- Stiffens each end of a screed blade and carries a removable end plate.
- The blade is a channel of 2 mm steel, open at the back. Datum: the inner face of its front web and the underside of its top.
- Inside the channel: 151 mm high. The top reaches 148 mm back from the datum, the lower flange 63 mm. The bends have 2 mm inside radius.
- End plate: 3 mm thick, lies flat against the blade's end and is held by three M6 × 10 screws. Back and down from the datum they sit at 28 and 33, 118 and 33, and 28 and 118 mm.
- If the end catches on something, up to 1 kN pushes it backward.
- Wet, abrasive concrete.
- 400 a year.

The rib ties top, web and lower flange together where the channel would otherwise fold open, so it touches all three. It is 151 mm high and 145 mm deep at the top, 3 mm short of the top's edge, which leaves a ledge for the weld.

At the bottom it runs back about as far as the lower flange. From there the rear edge slopes outward and then rises straight, since no screw or sheet needs the corner there. The two front corners are cut off by 4 mm to clear the blade's bends.

The screws set the thickness. Through a 3 mm end plate they reach 7 mm in; 5 mm of steel gives M6 five full turns, and the screws pass through, so their holes don't trap slurry.

S235 welds to the blade and is coated with it. The flat outline is laser-cut, then tapped.

CAD program (FreeCAD, mm):

```python
"""Blade end rib. x runs back and y up; the datum, the web's inner face and the top's underside, lies at (902, 243)."""

import FreeCAD as App
import Part
from FreeCAD import Vector

THIN = 2
PLATE = 5
BLADE_Y = 900
BLADE_DEEP = 150
BLADE_Z = 90
BLADE_TOP = 245
BLADE_END_SCREWS = [(930, 125), (930, 210), (1020, 210)]

BLADE_BACK, BLADE_UNDER, WEB_Y = BLADE_Y + BLADE_DEEP, BLADE_TOP - THIN, BLADE_Y + THIN
BLADE_INSIDE = [(WEB_Y + 4, BLADE_UNDER), (WEB_Y, BLADE_UNDER - 4), (WEB_Y, BLADE_Z + THIN + 4), (WEB_Y + 4, BLADE_Z + THIN)]  # what the ribs fit
BLADE_RIB = [*BLADE_INSIDE, (BLADE_Y + 70, BLADE_Z + THIN, 10), (BLADE_BACK - 3, BLADE_UNDER - 55, 10), (BLADE_BACK - 3, BLADE_UNDER)]
corners = BLADE_RIB
t = PLATE
holes = [(y, z, 6) for y, z in BLADE_END_SCREWS]

points = [Vector(c[0], c[1], 0) for c in corners]
plate = Part.Face(Part.makePolygon(points + points[:1])).extrude(Vector(0, 0, t))
for u, v, radius in (c for c in corners if len(c) > 2):
    middle = Vector(u, v, t / 2)
    plate = plate.makeFillet(radius, [e for e in plate.Edges if e.CenterOfMass.distanceToPoint(middle) < 0.01])
for u, v, d in holes:
    plate = plate.cut(Part.makeCylinder(d / 2, t + 2, Vector(u, v, -1)))

result = plate
Part.show(result)
```
